The rear end of a DC motor closes a steel housing with a 31 mm bore, whose end face lies 1 mm ahead of the plate's outer face, the datum. It holds a 13 x 5 mm ball bearing, sunk 0.2 mm, which pulls forward on its outer ring. A clamp in the housing offers M2.5 threads on a 23 mm circle at 52° and 232°, for countersunk screws with 4.7 mm heads pulling 375 N each. Insulated tabs, 3.9 mm at their widest, pass at 90° and 270° on 12.25 mm radius. A plastic brush carrier lies 3.5 mm inside, with a 16.2 mm bore to be centred and a block round each tab, 5.6 mm wide at its tip, to insulate it. Encoders or a 0.4 N m brake need M2 threads on a 20.5 mm circle at 12°, 132°, 192° and 312°. They also need 1.5 mm pilots 0.8 mm deep on a 27.5 mm circle at 22°, 142°, 202° and 322°, 1.1 mm dimples 0.6 mm deep on a 24.5 mm circle at 32°, 122°, 212° and 302°, and a 1.8 mm index hole on the 27.5 mm circle at 132°. Pins through the threads at 12° and 192° hold the brushes apart for fitting. Make 40,000 a year.

The bearing needs more depth than the rest, so a 3.5 mm plate carries a hub 16 mm across and 6.4 mm deep. Its 12.99 mm seat has a 1.5 mm wall and ends in an 11 mm shoulder, which takes the pull on the outer ring. The same hub centres the brush carrier.

Die casting in A380 forms the hub and the two tab notches together. The notches are 5.8 mm wide and open at the rim. They widen inward by 1.5° a side, so the carrier's insulating blocks enter from within.

The hub has no draft, so it is turned to its 16 mm in one setting with the spigot. The spigot is turned to 30.96 mm, 0.04 mm under the housing's bore, and a 33 mm rim lands on the housing's end. Held on the spigot, the face and bearing seat are cut together. Countersinks start 0.45 mm down, which keeps the screw heads below the face and leaves 2 mm of metal under them. The M2 holes go right through, to let in the pins that hold the brushes apart. Screws may therefore reach no more than 3.5 mm in from the face, or they run into the brush carrier.

CAD program (CadQuery, mm):

```python
"""Rear plate."""

import math
import cadquery as cq

EDGE = 0.3  # edge break and lead-in
BEARING_W = 5
BEARING_SEAT_D, BEARING_SINK = 12.99, 0.2  # 13 M7; when hot, the shoulder and a retaining ring on the motor's shaft keep the bearing in
BEARING_SEAT_L = BEARING_W + BEARING_SINK
SHOULDER_D = 11  # bears on the outer ring only
PLATE_PROUD = 1
REAR_SEAT_D = 31
PLATE_D = 33
PLATE_T, PLATE_PLAY, PLATE_HUB_D, PLATE_HUB_L = 3.5, 0.04, 16, 6.4
TERMINAL_ANGLE, NOTCH_W, NOTCH_R, NOTCH_CORNER, NOTCH_DRAFT = 90, 5.8, 10.2, 0.8, 1.5
SCREW_PCD, SCREW_ANGLE, SCREW_HOLE_D, SCREW_RECESS_D, SCREW_RECESS_L = 23, 52, 2.9, 5, 0.45
ENCODER_THREAD = 2
ENCODER_PCD = 20.5
ENCODER_ANGLES = (12, 132, 192, 312)
PILOT_D, PILOT_DEPTH, PILOT_PCD, PILOT_ANGLES = 1.5, 0.8, 27.5, (22, 142, 202, 322)
DIMPLE_D, DIMPLE_DEPTH, DIMPLE_PCD, DIMPLE_ANGLES = 1.1, 0.6, 24.5, (32, 122, 212, 302)
INDEX_D, INDEX_ANGLE = 1.8, 132


def polar(radius, degrees):
    return radius * math.cos(math.radians(degrees)), radius * math.sin(math.radians(degrees))


def bolt_circle(diameter, angles):
    return [polar(diameter / 2, angle) for angle in angles]


def plate_notches(above=0):
    """The two cast notches for the terminals, widening toward the inside."""
    outline = cq.Sketch().rect(2 * NOTCH_W, NOTCH_W).vertices().fillet(NOTCH_CORNER)
    notch = (
        cq.Workplane("XY", origin=(NOTCH_R + NOTCH_W, 0, above))
        .placeSketch(outline)
        .extrude(-PLATE_HUB_L, taper=-NOTCH_DRAFT)
        .rotate((0, 0, 0), (0, 0, 1), TERMINAL_ANGLE)
    )
    return notch.union(notch.rotate((0, 0, 0), (0, 0, 1), 180))


spigot_d = REAR_SEAT_D - PLATE_PLAY
plate = (
    cq.Workplane("XZ")
    .polyline([
        (BEARING_SEAT_D / 2 + EDGE, 0),
        (PLATE_D / 2 - EDGE, 0),
        (PLATE_D / 2, -EDGE),
        (PLATE_D / 2, -PLATE_PROUD),
        (spigot_d / 2, -PLATE_PROUD),
        (spigot_d / 2, -PLATE_T + EDGE),
        (spigot_d / 2 - EDGE, -PLATE_T),
        (PLATE_HUB_D / 2, -PLATE_T),
        (PLATE_HUB_D / 2, -PLATE_HUB_L + EDGE),
        (PLATE_HUB_D / 2 - EDGE, -PLATE_HUB_L),
        (SHOULDER_D / 2, -PLATE_HUB_L),
        (SHOULDER_D / 2, -BEARING_SEAT_L),
        (BEARING_SEAT_D / 2, -BEARING_SEAT_L),
        (BEARING_SEAT_D / 2, -EDGE),
    ])
    .close()
    .revolve(360, (0, 0, 0), (0, 1, 0))
    .cut(plate_notches())
)
plate = (
    plate.copyWorkplane(cq.Workplane("XY"))
    .polarArray(SCREW_PCD / 2, SCREW_ANGLE, 360, 2)
    .circle(SCREW_RECESS_D / 2)
    .cutBlind(-SCREW_RECESS_L)
    .copyWorkplane(cq.Workplane("XY", origin=(0, 0, -SCREW_RECESS_L)))
    .polarArray(SCREW_PCD / 2, SCREW_ANGLE, 360, 2)
    .cskHole(SCREW_HOLE_D, SCREW_RECESS_D, 90)
)
# Threads, pilots, dimples and an index hole for an encoder, tachometer or brake
plate = (
    plate.copyWorkplane(cq.Workplane("XY"))
    .pushPoints(bolt_circle(ENCODER_PCD, ENCODER_ANGLES))
    .hole(ENCODER_THREAD)
    .pushPoints(bolt_circle(PILOT_PCD, PILOT_ANGLES))
    .hole(PILOT_D, PILOT_DEPTH)
    .pushPoints(bolt_circle(DIMPLE_PCD, DIMPLE_ANGLES))
    .hole(DIMPLE_D, DIMPLE_DEPTH)
    .pushPoints([polar(PILOT_PCD / 2, INDEX_ANGLE)])
    .hole(INDEX_D)
)

result = plate
```
